This part takes the torque from a robot joint's gear to the next link, and closes the joint's front. Datum: gear's output face z 0, +Z into the joint.
1. Gear ring 59.98 mm across; sixteen M3 × 16 screws on a 54 mm circle, first at 7.5°. They pass 6 mm of ring, then need 6 mm of thread.
2. Lip seal for a 72 mm shaft, z −1.5 to 2.5. Behind it twelve M3 screw heads stand still on a 74 mm circle, from z 3.5 inward.
3. Next link: socket 80 mm, floor at z −13.5; twelve radial M3 × 10 screws at z −7.15, first at 22.5°, through its 4.1 mm wall; a 3 × 8 pin at 90°, radius 36.5; an O-ring of 1 mm cord in the corner.
4. On the axis: a cable tube 7.99 mm across, bonded, and a rubber grommet 10.96 × 1.8 mm with a 7.2 mm neck.
5. Peak 70 N m, 30 rpm.
6. Grease inside, coolant outside.
7. 1,000 a year.

Everything here shares one axis, so it is turned from 6061 bar and then drilled. A seal lip would wear a groove in bare aluminium, so the seal land still has to be hard anodised.

A skirt reaches 3 mm over the gear ring and centres on it in a 60 mm bore. Its outside is the 72 mm seal land. The 79.96 mm spigot begins 0.5 mm in front of the seal.

The sixteen screws share 70 / 0.027 = 2,590 N, about 162 N each. Their heads are sunk 9.5 mm, which leaves a 4 mm grip, so the 16 mm screw gets its 6 mm of thread. The radial holes are blind and end 2.9 mm outside these counterbores.

In the centre a 9 mm web holds the cable tube over 6.2 mm, against a 1 mm lip, with the grommet's seat on the other side. A 45 mm recess takes out weight in front of it.

The part in CadQuery (millimetres):

```python
"""Output flange 17. The origin lies inside the joint: the gear's output face, the brief's z 0, is at z = -59.5 here. +Z is the same."""

import cadquery as cq

CLEARANCE = {2: 2.2, 2.5: 2.7, 3: 3.2, 6: 6.6}
CAP_HEAD = {2: 3.8, 2.5: 4.5, 3: 5.5, 6: 10}
TAP_ROOM = 1  # thread beyond a screw's tip
BAND_WALL = 1.2
SEAT_BACK = 1  # the spigot's face bears this far behind the band
SEAT_WIDTH = 7
SPIGOT_PLAY = 0.04
SCREW_SINK = 0.15
DOWEL_LENGTH = 8
DOWEL_SEAT = 2.98
CORD_CHAMFER = 1.4
GEAR_INSET = 2
OUTPUT_GRIP = 4
OUTPUT_WEB = 9
SEAL_WIDTH, SEAL_SECTION = 4, 4
GLUE_GAP = 0.04
TUBE_D = 8
TUBE_SEAT = 6.2
TUBE_LIP = 7.2
GUARD_D = 11
GUARD_LENGTH = 1.8

d = 90.6
front = 61.5  # to the output end
band = 10.5
spigot_d = 80
screw = 3
radial_screws = 12
radial_length = 10
gear_d = 80
spline_d = 60
output_circle = 54
output_screws = 16

gear_z = GEAR_INSET - front
face_z = -front - band - SEAT_BACK
collar_r = d / 2 - BAND_WALL
radial_z = band / 2 + 0.1
dowel_y = (spigot_d - SEAT_WIDTH) / 2
radial_thread = radial_length + SCREW_SINK - (collar_r - spigot_d / 2) + TAP_ROOM


def spigot_holes():
    """The blind radial threads and the dowel hole of a spigot, in the coupling's frame."""
    thread = (
        cq.Workplane("YZ", origin=(spigot_d / 2 - radial_thread, 0, radial_z))
        .circle(screw / 2)
        .extrude(radial_thread)
    )
    holes = (
        cq.Workplane("XY", origin=(0, dowel_y, -SEAT_BACK))
        .circle(DOWEL_SEAT / 2)
        .extrude(DOWEL_LENGTH / 2)
    )
    for k in range(radial_screws):
        angle = 90 - 90 / radial_screws + k * 360 / radial_screws
        holes = holes.union(thread.rotate((0, 0, 0), (0, 0, 1), angle))
    return holes


spigot, land, pilot = (spigot_d - SPIGOT_PLAY) / 2, gear_d / 2 - SEAL_SECTION, spline_d / 2
skirt, seat, back = -front + SEAL_WIDTH + 1, gear_z - TUBE_SEAT, gear_z - OUTPUT_WEB
recess, tube = output_circle / 2 - 4.5, (TUBE_D + GLUE_GAP) / 2

# The half section of a round piece
flange = (
    cq.Workplane("XZ")
    .polyline([
        # spigot
        (spigot - CORD_CHAMFER, face_z), (spigot, face_z + CORD_CHAMFER),
        (spigot, -front - 0.3), (spigot - 0.3, -front),
        # land
        (land, -front), (land, skirt - 0.6), (land - 0.6, skirt),
        # pilot
        (pilot + 0.3, skirt), (pilot, skirt - 0.3), (pilot, gear_z),
        # tube seat
        (tube + 0.3, gear_z), (tube, gear_z - 0.3), (tube, seat),
        # passage
        (TUBE_LIP / 2, seat), (TUBE_LIP / 2, back + GUARD_LENGTH),
        # guard seat
        (GUARD_D / 2, back + GUARD_LENGTH), (GUARD_D / 2, back + 0.3), (GUARD_D / 2 + 0.3, back),
        # recess
        (recess, back), (recess, face_z + 0.3), (recess + 0.3, face_z),
    ])
    .close()
    .revolve(360, (0, 0, 0), (0, 1, 0))
)

# Output screws, counterbored from the spigot's face
output_start = 90 + 90 / radial_screws
flange = (
    flange.copyWorkplane(cq.Workplane("XY", origin=(0, 0, face_z)))
    .polarArray(output_circle / 2, output_start, 360, output_screws)
    .circle(CAP_HEAD[screw] / 2 + 0.25)
    .cutBlind(gear_z - OUTPUT_GRIP - face_z)
    .copyWorkplane(cq.Workplane("XY", origin=(0, 0, face_z)))
    .polarArray(output_circle / 2, output_start, 360, output_screws)
    .circle(CLEARANCE[screw] / 2)
    .cutBlind(gear_z - face_z)
)

result = flange.cut(spigot_holes().translate((0, 0, face_z + SEAT_BACK)))
```
